This plate carries and turns a 1,000 kg shelf on top of a low robot. We need 1,500 a year, as light as is sensible.

Heights run from the top of the slewing ring:
- Slewing ring: outer race of 354 mm bore, twelve M8 threads on a 390 mm circle. The inner race lies 5 mm lower.
- Shelf: rests on 4 mm rubber pads between radii of 280 and 387 mm, with their undersides at 25 mm. In a hard stop the 9.8 kN act 190 mm off centre.
- Thin 2 mm pads, flush with the top, cover the screws out to a radius of 210 mm. Their plugs reach 4 mm into the screws' counterbores.
- A camera looks up through the middle and needs 180 mm clear.
- Surrounding shell: opening of 392 mm radius.
- A 1.5 mm sheet skirt, in three pieces, hangs from the rim on twelve M3 screws.
- Three M8 eye bolts must lift the 200 kg robot.
- A switch senses a steel M6 screw head at a radius of 268 mm. Its face is at -2 mm, and its range is 4 mm.

Only 25 mm of height is free, and the load hangs about 120 mm outside the ring. At the ring's edge the off-centre shelf bends the plate with about 1,900 N m per metre. A plain 8 mm aluminium plate would see about 180 MPa, above the 165 MPa at which A356-T6 yields. With 24 radial ribs, 11 mm deep, the top sees about 50 MPa and the ribs about 110 in compression.

Ribs, rim, hub and seat come in one sand casting, made face down and milled on both sides. It is 778 mm across, which leaves 3 mm to the shell, and has a 185 mm hole. A 3 mm spigot centres it in the race. The M8 heads sink into counterbores with 10 mm of metal below them.

A 2 mm recess takes the inner pads. The rim is cut back for the skirt. Six bosses with M8 threads at a radius of 228 mm take the eye bolts, in two sets of three.

The model, in FreeCAD:

```python
"""Turntable plate, in its place on the lowered robot: z runs up from the floor, and the top of the slewing ring is at z = 246."""

import math
import FreeCAD as App
import Part
from FreeCAD import Vector

HEIGHT = 275
DISC_R = 389
WELL_R = 92.5
PAD_T = 4
INNER_PAD_T = 2
INNER_PAD_R = 210
INNER_PADS = 6
PAD_PLUG = 4
DISC_Z = HEIGHT - PAD_T
EYE_BOLT_R, DISC_SEAM = 228, (20, 3.175, 1.5)  # holes for lifting eyes, and the grooves that carry the seams between the thin pads out to them
EYE_THREAD, EYE_BOSS = (8, 14), (10, 248)  # for DIN 580 eye bolts, three of which lift the robot; radius and lower face of their bosses
GUARD_R = 385.8
GUARD_Z = (202, 264)
GUARDS = 3
GUARD_SCREWS, GUARD_SCREW_Z, GUARD_THREAD = (-52.5, -22.5, 22.5, 52.5), 258, (3, 8)  # degrees from a skirt's middle
DISC_SKIN, DISC_RIB_Z, DISC_RIBS, DISC_RIB, DISC_RIM, DISC_HUB = 8, 252, 24, 11, 10, 9  # underside
RING_Z = 206
RING_H = 40
RING_RACE = 354
RING_OUTER_PCD = 390
RING_SCREWS = 12
HOME_AT = (160, 215)
SPIGOT_H = 3
DRAFT = 2
CLEAR = {3: 3.4, 4: 4.5, 5: 5.5, 6: 6.6, 8: 9, 10: 11, 12: 12.5}
PITCH = {3: 0.5, 4: 0.7, 5: 0.8, 6: 1, 8: 1.25, 10: 1.5}
TAP_DRILL = {3: 2.5, 4: 3.3, 5: 4.2, 6: 5, 8: 6.8, 10: 8.5}
COUNTERBORE = {6: 11, 8: 15, 10: 18}
RING_TOP = RING_Z + RING_H
HOME_R = math.hypot(*HOME_AT)
ORIGIN, X, Z = Vector(0, 0, 0), Vector(1, 0, 0), Vector(0, 0, 1)


def sin(degrees):
    return math.sin(math.radians(degrees))


def cos(degrees):
    return math.cos(math.radians(degrees))


def polar(radius, degrees):
    return radius * cos(degrees), radius * sin(degrees)


def circle_of(diameter, count, start=0):
    return [polar(diameter / 2, start + 360 * k / count) for k in range(count)]


def radial(radius, bearing, z):
    """A place at that radius and height, so many degrees anticlockwise from -y, with its z outward."""
    turn = App.Placement(ORIGIN, App.Rotation(Z, bearing))
    return turn * App.Placement(Vector(0, -radius, z), App.Rotation(X, 90))


def turned(*profile):
    """A solid of revolution about z through points (radius, z)."""
    points = [Vector(r, 0, z) for r, z in profile]
    return Part.Face(Part.makePolygon(points + points[:1])).revolve(ORIGIN, Z, 360)


def tapped(size, depth):
    """A blind tapped hole under z = 0; the tap drill goes three pitches further."""
    core, floor = TAP_DRILL[size] / 2, -depth - 3 * PITCH[size]
    return turned((0, 0), (size / 2, 0), (size / 2, -depth), (core, -depth), (core, floor), (0, floor))


def sector(inner, outer, count, gap, corner, z):
    """The outline of one of count sectors with rounded corners, its middle on +x."""
    half, aside = 180 / count, gap / 2 + corner
    a_out = half - math.degrees(math.asin(aside / (outer - corner)))
    a_in = half - math.degrees(math.asin(aside / (inner + corner)))
    c_out = Vector(*polar(outer - corner, a_out), z)
    c_in = Vector(*polar(inner + corner, a_in), z)
    p = [
        Vector(*polar(outer, a_out), z),
        c_out + Vector(*polar(corner, (a_out + half + 90) / 2), 0),
        c_out + Vector(*polar(corner, half + 90), 0),
        c_in + Vector(*polar(corner, half + 90), 0),
        c_in + Vector(*polar(corner, (a_in + half + 270) / 2), 0),
        Vector(*polar(inner, a_in), z),
    ]
    q = [Vector(v.x, -v.y, v.z) for v in p]
    curves = [
        Part.Arc(q[0], Vector(outer, 0, z), p[0]),
        Part.Arc(p[0], p[1], p[2]),
        Part.LineSegment(p[2], p[3]),
        Part.Arc(p[3], p[4], p[5]),
        Part.Arc(p[5], Vector(inner, 0, z), q[5]),
        Part.Arc(q[5], q[4], q[3]),
        Part.LineSegment(q[3], q[2]),
        Part.Arc(q[2], q[1], q[0]),
    ]
    return Part.Wire([c.toShape() for c in curves])


def cast_pocket(inner, outer, count, gap, corner, z, depth, blend=3):
    """The sand that stands in a pocket: drafted from its mouth, and rounded at its floor."""
    inset = depth * math.tan(math.radians(DRAFT))
    mouth = sector(inner, outer, count, gap, corner, z)
    end = sector(inner + inset, outer - inset, count, gap + 2 * inset, corner - inset, z + depth)
    pocket = Part.makeLoft([mouth, end], True, True)
    return pocket.makeFillet(blend, [e for e in pocket.Edges if e.CenterOfMass.z > z + depth - 0.01])


RING_OUTER_HOLES = circle_of(RING_OUTER_PCD, RING_SCREWS, 15)
GUARD_TURNS = [180 / DISC_RIBS + 360 * k / GUARDS for k in range(GUARDS)]
GUARD_PLACES = [radial(GUARD_R, turn + a, GUARD_SCREW_Z) for turn in GUARD_TURNS for a in GUARD_SCREWS]

DISC_SEAT = (RING_RACE / 2 - 7, INNER_PAD_R + 2)  # the band that lies on the slewing ring
DISC_PARTING, DISC_SCREW_Z = DISC_Z + 3, DISC_Z - INNER_PAD_T - PAD_PLUG - 9
DISC_SEAMS = [30 + 360 * k / INNER_PADS for k in range(INNER_PADS)]
EYE_BOLTS = [polar(EYE_BOLT_R, a) for a in DISC_SEAMS]


def turntable_casting():
    """Cast face down: a skin with a rim, a hub, a seat ring and radial ribs."""
    (inner, outer), low, hub = DISC_SEAT, RING_TOP - SPIGOT_H - 2, WELL_R + DISC_HUB
    blank = turned(
        (WELL_R - 4, DISC_PARTING), (DISC_R + 4, DISC_PARTING), (DISC_R + 3, DISC_RIB_Z), (outer + 3, DISC_RIB_Z), (outer, low), (inner, low),
        (inner - 3, DISC_RIB_Z), (hub + 2, DISC_RIB_Z), (hub, RING_TOP), (WELL_R - 3, RING_TOP),
    )
    pockets = []
    for r0, r1, count in ((outer + 4, DISC_R - DISC_RIM, DISC_RIBS), (hub + 3, inner - 4, INNER_PADS)):
        pocket = cast_pocket(r0, r1, count, DISC_RIB, 8, DISC_RIB_Z, DISC_Z - DISC_SKIN - DISC_RIB_Z, 4)
        pockets += [pocket.rotated(ORIGIN, Z, (180 + 360 * k) / count) for k in range(count)]
    bosses = [
        Part.makeCone(EYE_BOSS[0], EYE_BOSS[0] + 2.5, DISC_Z - DISC_SKIN + 1 - EYE_BOSS[1], Vector(x, y, EYE_BOSS[1]))
        for x, y in EYE_BOLTS
    ]
    return blank.cut(pockets).multiFuse(bosses).removeSplitter()


casting, lip, floor, low = turntable_casting(), (RING_RACE - 0.1) / 2, DISC_Z - INNER_PAD_T, RING_TOP - SPIGOT_H
machined = turned(
    (WELL_R, floor), (DISC_SEAT[1], floor), (DISC_SEAT[1], DISC_Z), (DISC_R - 1.5, DISC_Z), (DISC_R, DISC_Z - 1.5), (DISC_R, GUARD_Z[1]),
    (GUARD_R, GUARD_Z[1]), (GUARD_R, RING_TOP), (lip, RING_TOP), (lip, low + 0.5), (lip - 0.5, low), (WELL_R, low),
)
plate = casting.common(machined)

holes = []
for x, y in RING_OUTER_HOLES:
    holes.append(Part.makeCylinder(CLEAR[8] / 2, DISC_Z - low, Vector(x, y, low)))
    holes.append(Part.makeCylinder(COUNTERBORE[8] / 2, DISC_Z - DISC_SCREW_Z, Vector(x, y, DISC_SCREW_Z)))
plate = plate.cut(holes)

eye_hole, guard_hole = tapped(*EYE_THREAD), tapped(*GUARD_THREAD)
plate = plate.cut(
    [eye_hole.translated(Vector(x, y, DISC_Z)) for x, y in EYE_BOLTS]
    + [guard_hole.transformed(place.toMatrix()) for place in GUARD_PLACES]
)

# the grooves run from the inner pads' recess into the eye bolt holes
length, width, depth = DISC_SEAM
groove = Part.makeBox(length, width, depth, Vector(EYE_BOLT_R - length, -width / 2, DISC_Z - depth))
plate = plate.cut([groove.rotated(ORIGIN, Z, a) for a in DISC_SEAMS])

home = App.Placement(Vector(HOME_R, 0, DISC_RIB_Z), App.Rotation(X, 180))  # a screw head trips the home switch
plate = plate.cut(tapped(6, 12).transformed(home.toMatrix()))

result = plate.removeSplitter()
Part.show(result)
```
